- Stiffens a sheet-metal equipment box where a hot engine hangs on its side.
- The box is 160.4 mm wide inside, with floor and walls of 0.8 mm stainless.
- Datum: the inside of the floor, in the middle of the width.
- Each engine bracket has two M4 screws through one wall, 29.2 and 69.2 mm up.
- M4 screws pass the floor at 68 mm to each side. At one rib they run on into the clamps that carry the box.
- All screws are 9 mm from the plane of the engine bracket.
- The engine's axis is 96 mm outside the wall. The worse rib takes about 35 N at rest, plus vibration near 100 Hz.
- Hoses cross the box 24 mm above the floor, and equipment fills the rest.
- Damp, warm, some petrol vapour. 400 a year.

The engine's 35 N, 96 mm out, pulls on the wall with 3.4 N m. Between screws 40 mm apart that is about 85 N, too much to leave to a 0.8 mm sheet that also shakes at 100 Hz. The rib takes it from the bracket's screws down to those in the floor.

It is an L of 1.5 mm stainless: a post 21 mm wide and 80 mm high behind the wall, and a sill across the whole floor. The sill is 22 mm high, which lets the hoses pass over it. The inner corner, where the bending is greatest, has a 12 mm radius.

Two flanges, 18 mm deep, lie on the wall and on the floor, with the M4 holes in their middle. Both are plain bends, so a laser and a brake make it without tooling. The wall's flange starts 18 mm above the floor, so that the two bends don't meet.

The part in build123d (millimetres):

```python
"""Box rib. Stands behind each engine bracket, and leads its load past the thin wall into the floor. The origin is the brief's datum, in the plane of the bracket; y runs up, z along the box, and the engine's wall is at -x"""

import math
from build123d import *

M4_CLEAR = 4.5
RAIL_Y = 48
LOWER_RAIL_Z = 149
RAIL_CLAMP_TOP = 13
RAIL_CLAMP_SCREW = 14.5
RAIL_SCREW_Y = RAIL_Y + RAIL_CLAMP_SCREW
FOGGER_Z = LOWER_RAIL_Z + RAIL_CLAMP_TOP
BOX_W = 162
BOX_Y = 62
BOX_T = 0.8
ENGINE_AT = (177, 30, 212)
BRACKET_FOOT = 18
BRACKET_SCREW_AT = 9
BRACKET_Z, BRACKET_SCREWS = (RAIL_SCREW_Y - BRACKET_SCREW_AT - ENGINE_AT[1], 150), [(BRACKET_SCREW_AT, y) for y in (-20, 20)]
RIB_T, RIB_SILL, RIB_POST, RIB_FLANGE = 1.5, 22, 18, (18, 80)
UP = (0, 0, 1)
RIGHT = (1, 0, 0)
BACK = (0, 1, 0)
ON_BASE = (Align.CENTER, Align.CENTER, Align.MIN)


def aim(at, way):
    """The place at a point whose z points that way."""
    return Plane(origin=at, z_dir=way).location


def rod(at, way, d, length, mode=Mode.ADD):
    with Locations(aim(at, way)):
        Cylinder(d / 2, length, align=ON_BASE, mode=mode)


def hole(at, way, d, depth, lead_in=0.0):
    rod(at, way, d, depth, Mode.SUBTRACT)
    if lead_in:
        with Locations(aim(at, way)):
            Cone(d / 2 + lead_in, d / 2, lead_in, align=ON_BASE, mode=Mode.SUBTRACT)


def across(width):
    return -width / 2, width / 2


def outline(corners):
    """A face through corners (x, y), rounded where they are (x, y, radius)."""
    points, edges, ends = [Vector(c[0], c[1]) for c in corners], [], []
    for i, corner in enumerate(corners):
        here, radius = points[i], corner[2] if len(corner) > 2 else 0
        back, on = (points[i - 1] - here).normalized(), (points[(i + 1) % len(points)] - here).normalized()
        half = math.radians(back.get_angle(on)) / 2
        ends.append((here + back * (radius / math.tan(half)), here + on * (radius / math.tan(half))))
        if radius:
            edges.append(Edge.make_three_point_arc(ends[i][0], here + (back + on).normalized() * (radius / math.sin(half) - radius), ends[i][1]))
    edges += [Edge.make_line(ends[i - 1][1], ends[i][0]) for i in range(len(ends)) if (ends[i - 1][1] - ends[i][0]).length > 1e-6]
    face = Face(Wire(edges))
    return face if face.normal_at().Z > 0 else -face


def strip(line, thickness, radius):
    """The section of a sheet whose middle follows a line, bent with that inner radius."""
    points, sides = [Vector(p) for p in line], {1: [], -1: []}
    ways = [(b - a).normalized() for a, b in zip(points, points[1:])]
    for point, before, after in zip(points, ways[:1] + ways, ways + ways[-1:]):
        mitre, turn = Vector(UP).cross(before + after) / (1 + before.dot(after)), before.cross(after).Z
        for side, corners in sides.items():
            corner = point + mitre * (side * thickness / 2)
            corners.append((corner.X, corner.Y, 0 if abs(turn) < 1e-9 else radius + thickness * (turn * side < 0)))
    return outline(sides[1] + sides[-1][::-1])


BOX_CLAMP_X = 68
BOX_BRACKET_HOLES = [(ENGINE_AT[1] - BOX_Y + z + along, ENGINE_AT[2] - FOGGER_Z + up) for z in BRACKET_Z for along, up in BRACKET_SCREWS]
RIB_WALL_X = BOX_T - BOX_W / 2
RIB_X = -RIB_WALL_X - 2 * RIB_T
RIB_WEB = [(-RIB_X, 2 * RIB_T), (RIB_X, 2 * RIB_T), (RIB_X, RIB_SILL, 4), (RIB_POST - RIB_X, RIB_SILL, 12), (RIB_POST - RIB_X, RIB_FLANGE[1], 4), (-RIB_X, RIB_FLANGE[1])]
RIB_SCREWS = [z - BOX_T for _, z in BOX_BRACKET_HOLES[:2]]

with BuildPart() as rib:
    m = RIB_T / 2
    extrude(outline(RIB_WEB), RIB_T)
    extrude(Plane.YZ * strip([(RIB_SILL / 2, m), (m, m), (m, BRACKET_FOOT)], RIB_T, RIB_T), RIB_X, both=True)
    extrude(Plane.XZ.offset(-RIB_FLANGE[1]) * strip([(RIB_POST / 2 - RIB_X, m), (RIB_WALL_X + m, m), (RIB_WALL_X + m, BRACKET_FOOT)], RIB_T, RIB_T), RIB_FLANGE[1] - RIB_FLANGE[0])
    for x in across(2 * BOX_CLAMP_X):
        hole((x, 0, BRACKET_SCREW_AT), BACK, M4_CLEAR, RIB_T)
    for y in RIB_SCREWS:
        hole((RIB_WALL_X, y, BRACKET_SCREW_AT), RIGHT, M4_CLEAR, RIB_T)

result = rib.part
```
